- Turns an 80 W laser beam from straight down to the left, into a scan head that rides on a vertical slide.
- Datum: the point where the beam turns; x right, y back, z up.
- Scan head's adapter: face at x -69, y -53 to 53, z -50 to 50, with an 18 mm beam hole. M5 threads at y ±45.5, z -38 and 26; 4 mm pins at y ±45.5, z -2, driven in at assembly; their holes are reamed through adapter and housing together.
- Mirror unit, from below: barrel 27, with a pilot 29.9 x 5 next to the flange and room to tilt beyond it; flange 52 x 4 with its upper face at z -44. Three M4 x 12 screws pull and three push on a 42 mm circle, against a 2 mm O-ring squeezed to 1.5.
- Bellows collar, from above: spigot 29.94 x 8, flange resting at z 36.
- Motion: 5 m/s² sideways; the aim must not shift.
- Glass dust outside, none allowed inside.
- 60 a year.

What matters is that mirror, bellows and exit share one true corner and stay there. A block of 6061 milled all round does this without joints that could leak dust or creep.

One 30 mm bore runs right through from bottom to top. The mirror's pilot fits it below and the collar is bonded in above, so both are coaxial from a single cut. An 18 mm hole meets it from the left and matches the adapter's.

The flange's seat is at z -42.5, which leaves the 1.5 mm gap for the O-ring. Its recess is 53 wide and 5.5 deep, so the flange ends flush while it can still tilt. Three M4 threads, 8 deep, take the pulling screws. The pushing ones bear on the seat between them.

Ears 11 thick reach y ±53, the adapter's full width, and put four M5 screws and two reamed pins outside the body. The housing is tumbled and anodised.

The model, in CadQuery:

```python
"""Lower mirror housing."""

import math
import cadquery as cq

PITCH = 0.7  # M4
TAP_DRILL = 3.3  # M4
CLEARANCE = 5.5  # M5
LEAD_IN = 0.5

LOWER_HOUSING = ((-69, 37), (-38, 38), (-48, 36))
EAR, PORT, BEAM_HOLE, MOUNT_REACH, MOUNT_FLANGE = (15, 11), 30, 18, 44, (52, 4)
LOWER_SCREWS = [(y, z) for y in (-45.5, 45.5) for z in (-38, 26)]
LOWER_DOWELS = [(y, -2) for y in (-45.5, 45.5)]
DOWEL = 4
MOUNT_GAP = 1.5
MOUNT_CIRCLE = 21
MOUNT_SEAT = MOUNT_REACH - MOUNT_GAP
MOUNT_SCREW = (4, 12)  # diameter, length


def thread_depth(length, grip):
    return math.ceil(2 * (length - grip + 1.5 * PITCH)) / 2


def make_lower_mirror_housing():
    x, y, z = LOWER_HOUSING
    width, height = y[1] - y[0], z[1] - z[0]
    middle = (z[0] + z[1]) / 2
    joint = cq.Plane.named("YZ", origin=(x[0], 0, 0))
    mount = cq.Plane.named("XY", origin=(0, 0, -MOUNT_SEAT))

    body = cq.Workplane(joint).center(0, middle).rect(width, height).extrude(x[1] - x[0])
    ears = cq.Workplane(joint).center(0, middle).rect(width + 2 * EAR[0], height).extrude(EAR[1])
    housing = body.union(ears)

    # The bore for a fold mirror's mount, whose far end takes the bellows' collar.
    flange_bore = cq.Workplane(mount).circle((MOUNT_FLANGE[0] + 1) / 2).extrude(z[0] + MOUNT_SEAT)
    # A bore with a lead-in chamfer.
    port = (
        cq.Workplane("XZ")
        .polyline(
            [
                (0, -MOUNT_SEAT),
                (PORT / 2 + LEAD_IN, -MOUNT_SEAT),
                (PORT / 2, -MOUNT_SEAT + LEAD_IN),
                (PORT / 2, z[1]),
                (0, z[1]),
            ]
        )
        .close()
        .revolve(360, (0, 0), (0, 1))
    )
    housing = housing.cut(flange_bore).cut(port)

    # Tapped holes: blind with the drill two pitches deeper than the thread.
    d, length = MOUNT_SCREW
    depth = thread_depth(length, MOUNT_FLANGE[1] + MOUNT_GAP)
    for diameter, deep in ((d, depth), (TAP_DRILL, depth + 2 * PITCH)):
        housing = housing.cut(
            cq.Workplane(mount).polarArray(MOUNT_CIRCLE, 0, 360, 3).circle(diameter / 2).extrude(deep)
        )

    beam_hole = cq.Workplane(joint).circle(BEAM_HOLE / 2).extrude(-x[0])
    clearance = cq.Workplane(joint).pushPoints(LOWER_SCREWS).circle(CLEARANCE / 2).extrude(EAR[1])
    reamed = cq.Workplane(joint).pushPoints(LOWER_DOWELS).circle(DOWEL / 2).extrude(EAR[1])
    return housing.cut(beam_hole).cut(clearance).cut(reamed)


result = make_lower_mirror_housing()
```
